- Carries a servo's motor, gear pins, bearing and sensor. Datum: servo base, plan centre, x toward output.
- Case ledges at z 21 and 23.4, recesses 38.9 x 19.4. Top case takes 2 mm dowels at (3.4, ±8.2); 2 mm screws pass at (±17.5, ±7.75).
- Motor at x -9.2: face z 21, pilot 5 x 1, M1.6 screws at y ±6, pinion 4.44 across to z 23.8.
- 2 mm pins: x -0.65, z 21.6 up, gear shoulder 23.3; x -9.2, z 25.2 up, shoulder 26.6.
- Wheels on them, radius 6.93, start at z 22.4 (motor mesh) and 24.95, dished 4.7 across from below to pass over the shoulders.
- Bearing 6 x 10 x 2.5 at x 9.75, top z 22.2; 136 N.
- Sensor below it: 9.6 square, 4.5 high, face z 18.3, bush 4 x 1.2.
- Stop a 2 mm peg, radius 5.7 round the output, z 23.2 to 26.8, at ±90° from +x against 146 N.
- 20,000 a year.

Every gear centre starts here, so one moulded piece in glass-filled PBT holds them all, with a single core block for bearing seat, pin sockets and dowels.

The floor is 1.2 thick. A hood rises over the motor pinion to carry the second pin, and is cut open where the first wheel meshes. The bearing sits in a well below the floor, out of that wheel's way; its seat is 9.97 for a press fit. Under the well three tabs and a screw boss hold the sensor.

Each stop is a lug 1.6 thick with a brace behind it, hollowed to cradle the peg: the peg sinks 0.5 into the lug, which starts at y 5.2, so they meet over 1.37 x 3.3 mm. 146 N on that is 32 MPa, about a quarter of the plastic's strength.

The rim has 0.15 of play a side in the recesses. Four ribs, 0.04 high, are crushed as the case closes and clamp the deck. The gate lies in a recess of the rim, so its vestige clears the case.

The part in build123d (millimetres):

```python
"""Gear deck."""

from build123d import *

LENGTH = 40.5
WIDTH = 21
CORNER_R = 2
SEAM_BREAK = 0.2
WALL = 1.2
DRAFT = 0.6
ROOT_R = 0.3
REBATE_WALL = 0.8
REBATE_R = 1.6
SPIGOT_PLAY = 0.15
DOWEL_D, DOWEL_L, DOWEL_BOSS_R, DOWEL_AT = 2, 2.2, 1.8, (3.4, 8.2)  # two dowels of the deck locate the top case
CRUSH_RIB = (0.3, 1, 0.04)  # four on the deck: the screws flatten them and clamp the deck as the upper seam shuts
LEAD_IN = 0.3
SCREW_PITCH = (35, 15.5)  # four case screws from below
SCREW_CLEAR = 2.2
SCREW_BOSS_R = 2.2
FAST_STAGE = (0.3, 12, 45, 0.4, 20)  # motor to A, A to B, B to C: the finest hob, and pinions that take a reamed bore
LAST_STAGE = (0.4, 12, 40, 0.25, 25)  # C to the output gear; at stall 790 MPa on the pitch line and 175 MPa at the 7075 roots
OUTPUT_X = LENGTH / 2 - 10.5
CENTRE_X = OUTPUT_X - LAST_STAGE[0] * (LAST_STAGE[1] + LAST_STAGE[2]) / 2
MOTOR_X = CENTRE_X - FAST_STAGE[0] * (FAST_STAGE[1] + FAST_STAGE[2]) / 2
PIN_D, PIN_BOSS_D = 2, 4.2  # the pins are a push fit in moulded sockets of their own size
CENTRE_PIN_Z = 21.6
CENTRE_PIN_L = 13.8
END_PIN_Z = 25.2
END_PIN_L = 9.8
TURNED_BREAK = 0.15
DECK_Z, DECK_T, DECK_RIM_Z, CENTRE_BOSS_Z, END_BOSS_Z = 21, 1.2, 23.4, 23.3, 26.6
HOOD_R, HOOD_CEILING, HOOD_Z, HOOD_GAP, CHAMBER_D = 3.8, 23.95, 24.75, 0.2, 5.1
LUG_W, LUG_Z, LUG_Y, LUG_BRACE, CRADLE = 1.6, 26.5, (5.2, 8.6), (4.4, 1.4), (2.1, 0.5)  # two braced stop lugs that cradle the peg
GATE_RECESS = (0.4, 3)  # in the rim at the motor end, so that the gate's vestige clears the middle case
POT_TAB, POT_PLAY, POT_CLAMP = (0.9, 4, 2), 0.1, 0.2  # the boss is short, so that its screw bears on the potentiometer
FLOOR_Z = DECK_Z + DECK_T
LOWER_BEARING = (6, 10, 2.5)
TIGHT_IN_PLASTIC = 0.03
SEAT_WALL, SEAT_LAND, SEAT_RELIEF = 1.2, 0.7, 0.2  # a seat's shoulder touches the outer ring only
LOWER_BEARING_Z = FLOOR_Z - LOWER_BEARING[2]
PEG_D = 2
PEG_RADIUS = 5.7
MOTOR_PILOT = (5, 1)
MOTOR_SCREW_PITCH = 12
MOTOR_SCREW_CLEAR = 1.8
POT_SIDE = 9.6
POT_H = 4.5
POT_BUSH = (4, 1.2)
POT_Z = LOWER_BEARING_Z - SEAT_RELIEF - WALL
POT_SCREW_X = 16.45
POT_SCREW_L = 4
POT_PILOT = 1.45
POT_BOSS_D = 3.6
UP = (Align.CENTER, Align.CENTER, Align.MIN)
DOWN = (Align.CENTER, Align.CENTER, Align.MAX)
PINS = ((CENTRE_X, CENTRE_PIN_Z, CENTRE_PIN_L, CENTRE_BOSS_Z), (MOTOR_X, END_PIN_Z, END_PIN_L, END_BOSS_Z))
SCREW_PLACES = [(sx * SCREW_PITCH[0] / 2, sy * SCREW_PITCH[1] / 2) for sx in (1, -1) for sy in (1, -1)]
MOTOR_SCREW_PLACES = [(MOTOR_X, s * MOTOR_SCREW_PITCH / 2) for s in (1, -1)]


def level(z):
    return Plane.XY.offset(z)


def outline(inset=0.0, radius=CORNER_R):
    """The plan of the case, set in by inset."""
    with BuildSketch() as plan:
        RectangleRounded(LENGTH - 2 * inset, WIDTH - 2 * inset, radius)
    return plan.sketch


def room_plan(ends, sides, boss_r):
    """The room inside the end and side walls, less the four screw bosses, which run into the corners."""
    with BuildSketch() as plan:
        Rectangle(LENGTH - 2 * ends, WIDTH - 2 * sides)
        with GridLocations(SCREW_PITCH[0] + 2 * boss_r, SCREW_PITCH[1] + 2 * boss_r, 2, 2):
            RectangleRounded(4 * boss_r, 4 * boss_r, boss_r, mode=Mode.SUBTRACT)
    return plan.sketch


def tray(floor, rim, inset, boss_r):
    """The hollow of a moulded tray whose rim fits a rebate, with a radius along its floor."""
    with BuildPart() as room:
        with BuildSketch(level(floor)):
            add(room_plan(inset, inset, boss_r))
        extrude(amount=rim - floor)
        fillet(room.edges().group_by(Axis.Z)[0], ROOT_R)
    return room.part


def circles(part, radius, z):
    """The round edges of that radius at height z."""
    return part.edges().filter_by(lambda e: e.geom_type == GeomType.CIRCLE and abs(e.radius - radius) < 0.01 and abs(e.arc_center.Z - z) < 0.01)


def tip_radius(gear):
    module, teeth, shift, _ = gear
    return module * (teeth / 2 + 1 + shift)


def wheel_of(stage):
    return stage[0], stage[2], -stage[3], stage[4]


def bearing_seat(size):
    """The room of a bearing's outer ring from z = 0 up, with its lead-in and the relief behind its shoulder."""
    _, outside, width = size
    seat_r, land_r = (outside - TIGHT_IN_PLASTIC) / 2, outside / 2 - SEAT_LAND
    with BuildPart() as seat:
        with BuildSketch(Plane.XZ):
            Polygon((0, 0), (seat_r + LEAD_IN / 2, 0), (seat_r, LEAD_IN), (seat_r, width), (land_r, width), (land_r, width + SEAT_RELIEF), (0, width + SEAT_RELIEF), align=None)
        revolve(axis=Axis.Z)
    return seat.part


spigot, seat = REBATE_WALL + SPIGOT_PLAY, bearing_seat(LOWER_BEARING)
lug_x = OUTPUT_X - PEG_D / 2 + CRADLE[1]
with BuildPart() as deck:
    # A tray, its rim as thick as its floor, that lies in the rebates of the middle case and the top case
    with BuildSketch(level(DECK_Z)):
        add(outline(spigot, REBATE_R))
    extrude(amount=DECK_RIM_Z - DECK_Z)
    chamfer(deck.edges().group_by(Axis.Z)[0] + deck.edges().group_by(Axis.Z)[-1], SEAM_BREAK)
    add(tray(FLOOR_Z, DECK_RIM_Z, spigot + DECK_T, SCREW_BOSS_R), mode=Mode.SUBTRACT)
    with Locations((spigot - LENGTH / 2, 0, DECK_Z)):
        Box(*GATE_RECESS, DECK_RIM_Z - DECK_Z, align=(Align.MIN, Align.CENTER, Align.MIN), mode=Mode.SUBTRACT)
    with Locations((0, 0, DECK_RIM_Z)):
        with GridLocations(SCREW_PITCH[0] - SCREW_CLEAR - WALL, SCREW_PITCH[1] + CRUSH_RIB[1], 2, 2):
            Box(*CRUSH_RIB, align=UP)
    # The hood carries the end pin over the motor pinion and is open toward gear A
    with BuildPart():
        with BuildSketch(level(FLOOR_Z)):
            with Locations((MOTOR_X, 0)):
                Circle(HOOD_R)
        extrude(amount=HOOD_Z - FLOOR_Z, taper=DRAFT)
        with Locations((MOTOR_X, 0, HOOD_Z)):
            Cylinder(PIN_BOSS_D / 2, END_BOSS_Z - HOOD_Z, align=UP)
        with BuildSketch(level(FLOOR_Z)):
            with Locations((CENTRE_X, 0)):
                Circle(tip_radius(wheel_of(FAST_STAGE)) + HOOD_GAP)
        extrude(amount=END_BOSS_Z - FLOOR_Z, taper=-DRAFT, mode=Mode.SUBTRACT)
    with Locations((CENTRE_X, 0, FLOOR_Z)):
        Cylinder(PIN_BOSS_D / 2, CENTRE_BOSS_Z - FLOOR_Z, align=UP)
    fillet(circles(deck, PIN_BOSS_D / 2, FLOOR_Z), ROOT_R)
    with Locations((MOTOR_X, 0, DECK_Z)):
        Cone(CHAMBER_D / 2, MOTOR_PILOT[0] / 2, HOOD_CEILING - DECK_Z, align=UP, mode=Mode.SUBTRACT)
    for x, foot, _, top in PINS:
        with Locations((x, 0, top)):
            Cylinder(PIN_D / 2, top - foot, align=DOWN, mode=Mode.SUBTRACT)
            Cone(PIN_D / 2, PIN_D / 2 + TURNED_BREAK, TURNED_BREAK, align=DOWN, mode=Mode.SUBTRACT)
    # On each side a pad carries a dowel and a stop lug
    with BuildPart() as side:
        with BuildSketch(level(FLOOR_Z)):
            with Locations(DOWEL_AT):
                Circle(DOWEL_BOSS_R)
            with Locations((lug_x, LUG_Y[0])):
                Rectangle(LUG_BRACE[0], WIDTH / 2, align=(Align.MAX, Align.MIN))
            split(bisect_by=Plane.XZ.offset(spigot + DECK_T / 2 - WIDTH / 2))
        extrude(amount=DECK_RIM_Z - FLOOR_Z)
        with BuildSketch(level(DECK_RIM_Z)):
            with Locations((lug_x, LUG_Y[0])):
                Rectangle(LUG_W, LUG_Y[1] - LUG_Y[0], align=(Align.MAX, Align.MIN))
                Rectangle(*LUG_BRACE, align=(Align.MAX, Align.MIN))
        extrude(amount=LUG_Z - DECK_RIM_Z, taper=DRAFT)
        with Locations((OUTPUT_X + (CRADLE[0] - PEG_D) / 2, PEG_RADIUS, FLOOR_Z)):
            Cylinder(CRADLE[0] / 2, LUG_Z - FLOOR_Z, align=UP, mode=Mode.SUBTRACT)
        with Locations((*DOWEL_AT, DECK_RIM_Z)):
            Cylinder(DOWEL_D / 2, DOWEL_L, align=UP)
        chamfer(circles(side, DOWEL_D / 2, DECK_RIM_Z + DOWEL_L), LEAD_IN)
        mirror(about=Plane.XZ)
    # The well of the lower bearing hangs from the floor; under it three tabs and a screw hold the potentiometer
    with BuildSketch(level(DECK_Z)):
        with Locations((OUTPUT_X, 0)):
            Circle(LOWER_BEARING[1] / 2 + SEAT_WALL)
    extrude(amount=POT_Z - DECK_Z, taper=DRAFT)
    fillet(circles(deck, LOWER_BEARING[1] / 2 + SEAT_WALL, DECK_Z), 2 * ROOT_R)
    with Locations((OUTPUT_X, 0, POT_Z)):
        with PolarLocations((POT_SIDE + POT_PLAY + POT_TAB[0]) / 2, 3, 90, 270):
            Box(*POT_TAB, align=DOWN)
    with BuildSketch(level(DECK_Z)):
        with Locations((POT_SCREW_X, 0)):
            Circle(POT_BOSS_D / 2)
    extrude(amount=POT_Z - POT_H + POT_CLAMP - DECK_Z, taper=DRAFT)
    with Locations((POT_SCREW_X, 0, POT_Z - POT_H)):
        Cylinder(POT_PILOT / 2, POT_SCREW_L + WALL, align=UP, mode=Mode.SUBTRACT)
    with Locations(Location((OUTPUT_X, 0, FLOOR_Z), (180, 0, 0))):
        add(seat, mode=Mode.SUBTRACT)
        Cylinder((POT_BUSH[0] + POT_PLAY) / 2, FLOOR_Z - POT_Z, align=UP, mode=Mode.SUBTRACT)
    for places, d in ((SCREW_PLACES, SCREW_CLEAR), (MOTOR_SCREW_PLACES, MOTOR_SCREW_CLEAR)):
        with Locations(*places):
            Cylinder(d / 2, DECK_RIM_Z, align=UP, mode=Mode.SUBTRACT)

result = deck.part
```
